- Holds a small proximity switch that looks up at a sinking vessel.
- Datum: top of the plate it stands on, which has two M3 threads 34 apart.
- Switch: body 8 × 8 × 40, lying along the line of those threads, beside this part. Two M3 threads run through it sideways, 20 apart, evenly about the middle between the plate's threads and 11.3 above the plate.
- The switch's height must be adjustable by 1.5 up and down, and stay where it is set.
- The vessel's underside is 21 above the plate, sinks by 4.2, and reaches over part of this piece.
- No load but the pull of two thin leads. Drips of water.
- Needed: three a year.

The vessel leaves 21 − 4.2 = 16.8 mm at its lowest. The block is 16 high, which keeps 0.8 clear, and the heads of its two holding screws are sunk 3.5 deep so that they don't use that gap up.

Adjustment comes from two upright slots, 20 apart and 3.6 wide. Their centre lines are 3 long round the height of 11.3, which gives 1.5 each way. Set fully up, the switch just reaches the sunken vessel, so the last half millimetre is best left unused. M3 screws with washers pass through them into the switch and clamp it against the block's side. Above the slots 1.4 mm of material remains, enough for a part that carries only a light switch.

At 10 × 46 × 16 it is milled from acetal, which doesn't rust or swell much in drips. The slots are cut with the block on its side; the holding holes are then drilled from above.

CAD program (CadQuery, mm):

```python
"""Switch mount."""

import cadquery as cq

BASE_T = 5
BLOCK_H = 84
TOP_Z = BASE_T + BLOCK_H
PIVOT_Y = 116
ARM = 60
VESSEL_Y = PIVOT_Y + ARM
PEDESTAL_Z = 110
TARGET_AT = (44, -28)
SWITCH = 8
SWITCH_EYE = -15
SWITCH_HOLES = (-7, 13)
SWITCH_RANGE, TRIP, SWITCH_SET = 3, 2.7, 1.5  # it opens when the vessel has sunk by TRIP, and slides SWITCH_SET each way in its slots
SWITCH_Y = VESSEL_Y + TARGET_AT[1] - SWITCH_EYE
SWITCH_Z = PEDESTAL_Z - TRIP - SWITCH_RANGE - SWITCH / 2
MOUNT_L, MOUNT_W, MOUNT_H, MOUNT_SLOT, MOUNT_SCREWS = 46, 10, 16, 3.6, [(0, -17), (0, 17)]
MOUNT_Y = SWITCH_Y + sum(SWITCH_HOLES) / 2
MOUNT_SLOTS = [(SWITCH_Y + y - MOUNT_Y, SWITCH_Z - TOP_Z) for y in SWITCH_HOLES]
CLEAR = {3: 3.4, 4: 4.5, 5: 5.5, 6: 6.6}
COUNTERBORE = {3: (6, 3.5), 5: (10, 2.9)}  # M5 for a button head


slots = (
    cq.Workplane("YZ")
    .pushPoints(MOUNT_SLOTS)
    .slot2D(2 * SWITCH_SET + MOUNT_SLOT, MOUNT_SLOT, angle=90)
    .extrude(MOUNT_W, both=True)
)

mount = (
    cq.Workplane("XY")
    .box(MOUNT_W, MOUNT_L, MOUNT_H, centered=(True, True, False))
    .faces(">Z")
    .workplane(origin=(0, 0, MOUNT_H))
    .pushPoints(MOUNT_SCREWS)
    .cboreHole(CLEAR[3], *COUNTERBORE[3])
    .cut(slots)
)

result = mount
```
